- Carries the rotor of a servo motor: 5 Nm peak, 6,300 rpm, 225 N sideways at the middle of its free end.
- Datum: axis and mounting face; plus is into the motor.
- Hub: 11 k6 from -23 to 0, shoulder at 0; key 4 x 4 x 16 centred at -11, tight; M4 centre thread.
- Rubber lip for a 12 mm track, touching it at 4.7; behind 5.5 the seal leaves a 21 mm hole free.
- Front bearing: bore 15, from 9 to 18, fixed both ways against 95 N.
- Rotor core: bore 17, from 32 to 74 with its end plates, pushed on from the rear.
- Rear bearing: bore 12, from 91 to 99, pressed forward by 50 N.
- Spacer between rear bearing and sensor rotor: bore 10.1, outside 15, from 99 to 104; it passes the nut's clamping force on to the bearing's inner ring.
- Sensor rotor: bore 10, from 104 to 120.1, clamped toward the rear bearing by an M10 x 0.75 nut 5 mm thick.
- 3,000 a year.

Everything goes on from one end or the other, so the diameters fall both ways from a 19 mm collar between 18 and 32. The collar stops the front bearing on one side and the rotor core on the other. A groove at 7.9 to 9 takes a retaining ring ahead of the bearing.

I turn it from C45, which can be hardened at the lip's track, and grind the seats between centres. The core sits on a knurl 17.09 mm across. The rear seat ends 0.2 mm short of its bearing, so the nut clamps the bearing's ring and not the shaft's step.

The keyway governs strength. Counting only the 8.5 mm circle that it leaves, 5 Nm gives 41 MPa in torsion and the side load 32 MPa in bending, which is low for this steel.

The M4 thread runs 10 mm deep under the keyway, with 1 mm of wall between them.

CAD program (build123d, mm):

```python
"""Shaft."""

import math
from build123d import *

KNURL_GRIP = 0.09
K_FIT = 0.006
PITCH = {2.5: 0.45, 3: 0.5, 4: 0.7}
DRILL_POINT = 140
FRONT_BEARING, FRONT_BEARING_AT = (15, 32, 9), 9
REAR_BEARING, REAR_BEARING_AT = (12, 28, 8), 91
SHAFT_RING = (14.3, 1, 1.1)  # groove diameter, ring thickness, groove width
SEAL = (12, 24, 7)
STACK_AT = 34
ROTOR_T, ROTOR_COUNT = 0.5, 76
ROTOR_L = ROTOR_T * ROTOR_COUNT
CORE_BORE = 17
PLATE_T = 2
END_D, END_L = 11, 23
KEY_W, KEY_L, KEY_AT, KEYWAY_DEPTH = 4, 16, -11, 2.5
KEYWAY_W, KEYWAY_L = KEY_W - 0.027, KEY_L + 0.2  # the middle of P9, which grips the key
END_TAP, END_DRILL, END_SINK = 10, 13, 4.6
COLLAR_D, REAR_NECK_D, SHAFT_REAR = 19, 16, 126
UNDERCUT_W, UNDERCUT_DEPTH = 1.5, 0.2
THREAD_RELIEF_D = 8.8
CENTRE_HOLE = 3
RESOLVER_L = 16.1
RESOLVER_BORE = 10
RESOLVER_AT = 104


def outline(points, plane=Plane.XY):
    """A closed sketch through (u, v) points; a third number rounds that corner."""
    with BuildSketch(plane) as sketch:
        with BuildLine():
            Polyline(*[p[:2] for p in points], close=True)
        make_face()
        for p in points:
            if len(p) > 2:
                fillet(sketch.vertices().sort_by_distance((*p[:2], 0))[0], p[2])
    return sketch.sketch


def half_section(points):
    """The sketch of a round feature, from (r, z) points."""
    return outline(points, Plane.XZ)


def drilled(d, depth, thread=0, thread_depth=0):
    """What a drill, and a tap after it, take out below z = 0; depth is that of the full diameter."""
    point = d / 2 / math.tan(math.radians(DRILL_POINT / 2))
    mouth = [(thread / 2, 0), (thread / 2, -thread_depth), (d / 2, -thread_depth)] if thread else [(d / 2, 0)]
    with BuildPart() as hole:
        revolve(half_section([(0, 0), *mouth, (d / 2, -depth), (0, -depth - point)]), Axis.Z)
    return hole.part


def tapped(thread, thread_depth, depth):
    return drilled(thread - PITCH[thread], depth, thread, thread_depth)


def facing_front(points, z=0):
    """Places on a face that looks toward the shaft end."""
    return [Pos(x, y, z) * Rot(180, 0, 0) for x, y in points]


FRONT_SEAT_END = FRONT_BEARING_AT + FRONT_BEARING[2]
END_R, SEAL_R, FRONT_R, REAR_R = (END_D + K_FIT) / 2, SEAL[0] / 2, (FRONT_BEARING[0] + K_FIT) / 2, (REAR_BEARING[0] + K_FIT) / 2
KNURL_R, RESOLVER_R = (CORE_BORE + KNURL_GRIP) / 2, (RESOLVER_BORE - 0.01) / 2
KNURL_FROM, KNURL_TO = STACK_AT - PLATE_T, STACK_AT + ROTOR_L + PLATE_T
FRONT_SEAT_FROM, REAR_SEAT_TO = 6.3, REAR_BEARING_AT + REAR_BEARING[2] - 0.2
THREAD_FROM = RESOLVER_AT + RESOLVER_L - 0.3
SHAFT_FRONT_HALF = [(END_R - 0.5, -END_L), (END_R, 0.5 - END_L), (END_R, 0), (SEAL_R - 0.1, 0), (SEAL_R, 0.4), (SEAL_R, FRONT_SEAT_FROM),
                    (FRONT_R - 0.3, FRONT_SEAT_FROM), (FRONT_R, FRONT_SEAT_FROM + 0.5), (FRONT_R, FRONT_SEAT_END),
                    (COLLAR_D / 2 - 0.3, FRONT_SEAT_END), (COLLAR_D / 2, FRONT_SEAT_END + 0.3), (COLLAR_D / 2, KNURL_FROM)]
SHAFT_REAR_HALF = [(RESOLVER_R - 0.6, SHAFT_REAR), (RESOLVER_R, SHAFT_REAR - 0.6), (RESOLVER_R, REAR_SEAT_TO), (REAR_R - 0.3, REAR_SEAT_TO),
                   (REAR_R, REAR_SEAT_TO - 0.5), (REAR_R, REAR_BEARING_AT), (REAR_NECK_D / 2 - 0.3, REAR_BEARING_AT), (REAR_NECK_D / 2, REAR_BEARING_AT - 0.3),
                   (REAR_NECK_D / 2, KNURL_TO + 1.5), (KNURL_R, KNURL_TO + 0.3), (KNURL_R, KNURL_FROM)]
SHAFT_GROOVES = [(END_D - 2 * UNDERCUT_DEPTH, -UNDERCUT_W, 0),  # diameter, from, to
                 (SHAFT_RING[0], FRONT_BEARING_AT - SHAFT_RING[2], FRONT_BEARING_AT),
                 (FRONT_BEARING[0] - 2 * UNDERCUT_DEPTH, FRONT_SEAT_END - UNDERCUT_W, FRONT_SEAT_END),
                 (REAR_BEARING[0] - 2 * UNDERCUT_DEPTH, REAR_BEARING_AT, REAR_BEARING_AT + UNDERCUT_W),
                 (THREAD_RELIEF_D, THREAD_FROM - UNDERCUT_W, THREAD_FROM)]

with BuildPart() as shaft:
    revolve(half_section([(0, -END_L), *SHAFT_FRONT_HALF, *SHAFT_REAR_HALF[::-1], (0, SHAFT_REAR)]), Axis.Z)
    for d, a, b in SHAFT_GROOVES:
        revolve(half_section([(d / 2, a), (COLLAR_D, a), (COLLAR_D, b), (d / 2, b)]), Axis.Z, mode=Mode.SUBTRACT)
    with Locations(*facing_front([(0, 0)], -END_L)):
        add(tapped(4, END_TAP, END_DRILL), mode=Mode.SUBTRACT)
    for z, d, way in ((-END_L, END_SINK, 1), (SHAFT_REAR, CENTRE_HOLE, -1)):
        revolve(half_section([(0, z), (d / 2, z), (0, z + way * d / 2 / math.tan(math.radians(30)))]), Axis.Z, mode=Mode.SUBTRACT)
    with BuildSketch(Plane.XZ.offset(KEYWAY_DEPTH - END_D / 2)):
        with Locations((0, KEY_AT)):
            SlotOverall(KEYWAY_L, KEYWAY_W, rotation=90)
    extrude(amount=-KEY_W, mode=Mode.SUBTRACT)

result = shaft.part
```
